- Houses the main switch and the battery's socket on a robot's tail. All soldered ends must be covered.
- Datum: middle of the box on the deck, x rearward.
- Toggle switch: body 13.2 x 7.9 x 9.7, lugs 4.2 long below, M6 bush 9 long with a 2 mm nut. Worked from above.
- XT30 socket: 10.2 x 5.2, with two cut corners, 9.4 deep, and solder cups 4.3 long below. Its plug is pushed in and pulled out from above, at every charge.
- Two 1.6 mm leads go forward to the controller. Switch and socket are wired before the box is fitted.
- Deck: 2.2 mm screws from below at (2, ±19.5), up to 7 into the part. Conical pips, 3.4 wide and 1.2 high, at (-3, ±19.5).
- Room: battery strap 6.3 ahead; deck ends 6 behind; tracks at y ±44.
- 2 a year.

The strap and the deck's edge leave a strip about 12 mm long, so switch and socket stand side by side across the robot. The box is 12 x 46 x 24 mm, in PLA, open below where the deck closes it. It prints top down, without support.

The switch hangs from a 3 mm panel by its nut. Its pocket is 8.3 mm wide, so the walls keep the body from turning. The lugs end 7 mm above the deck.

The socket drops in from above and is glued. A ledge at each end stops it, so pushing the plug in loads the ledges, not the glue. The opening follows the cut corners and allows one way round only.

A slot 1.8 mm wide runs up the whole front wall. The wired leads are laid into it sideways, and needn't be threaded. The solid ends, 7 mm long, take the screws and pips.

The part in OpenSCAD (millimetres):

```openscad
// Switch box. Open below, where the deck closes it; the leads are laid into the slot in its front.

$fn = 96;

SMALL_PILOT = 1.8;
PILOT_DEPTH = 10;
PIP_D = 3.4;
PIP_H = 1.2;
FIT = 0.2;  // room round a part that lies in a printed seat
LEAD_IN = 0.4;
CASE_R = 2;
CASE_WALL = 2;
// the switch box on the tail
BOX_L = 12;
BOX_W = 46;
BOX_H = 24;
BOX_ROOM = 32;
BOX_SCREWS = [for (j = [-1, 1]) [2, j * 19.5]];
BOX_PIPS = [for (j = [-1, 1]) [-3, j * 19.5]];
SWITCH_Y = -9;
SWITCH_PANEL = 3;
LEAD_SLOT_Y = 1.5;
XT_Y = 10.5;
XT_L = 10.2;
XT_W = 5.2;
XT_H = 9.4;
SWITCH_W = 7.9;
BUSH_D = 6;
WIRE_D = 1.6;

room_l = SWITCH_W + 2 * FIT;
socket_z = BOX_H - XT_H;
eps = 0.01;

// The two cut corners mark the minus pole, at +y.
module xt30_outline(gap) {
    x = XT_W / 2 + gap;
    y = XT_L / 2 + gap;
    c = 1.4;
    polygon([[-x, -y], [x, -y], [x, y - c], [x - c, y], [c - x, y], [-x, y - c]]);
}

module body() {
    hull()
        for (x = [-1, 1], y = [-1, 1])
            translate([x * (BOX_L / 2 - CASE_R), y * (BOX_W / 2 - CASE_R), 0]) {
                cylinder(r = CASE_R, h = BOX_H - LEAD_IN);
                cylinder(r = CASE_R - LEAD_IN, h = BOX_H);
            }
}

module pip_seat() {
    r = PIP_D / 2 + FIT;
    h = PIP_H + FIT;
    rotate_extrude()
        polygon([[0, -eps], [r, -eps], [r, 0], [PIP_D / 2 - PIP_H, h], [0, h]]);
}

difference() {
    body();

    translate([-room_l / 2, -BOX_ROOM / 2, -eps])
        cube([room_l, BOX_ROOM, socket_z - CASE_WALL + eps]);

    // its walls keep the switch from turning
    translate([-room_l / 2, -BOX_ROOM / 2, -eps])
        cube([room_l, BOX_ROOM / 2 + LEAD_SLOT_Y + WIRE_D, BOX_H - SWITCH_PANEL + eps]);
    translate([0, SWITCH_Y, BOX_H - SWITCH_PANEL - eps])
        cylinder(r = BUSH_D / 2 + FIT, h = SWITCH_PANEL + 2 * eps);

    // the socket stops on a ledge at each end
    translate([0, XT_Y, socket_z])
        linear_extrude(XT_H + eps)
            xt30_outline(FIT / 2);
    translate([-(XT_W + FIT) / 2, XT_Y - (XT_L - 2) / 2, -eps])
        cube([XT_W + FIT, XT_L - 2, socket_z + 2 * eps]);

    translate([-BOX_L / 2 - eps, LEAD_SLOT_Y - (WIRE_D + FIT) / 2, -eps])
        cube([BOX_L / 2 + eps, WIRE_D + FIT, BOX_H + 2 * eps]);

    for (p = BOX_SCREWS)
        translate([p[0], p[1], -eps])
            cylinder(d = SMALL_PILOT, h = PILOT_DEPTH + eps);

    for (p = BOX_PIPS)
        translate([p[0], p[1], 0])
            pip_seat();
}
```
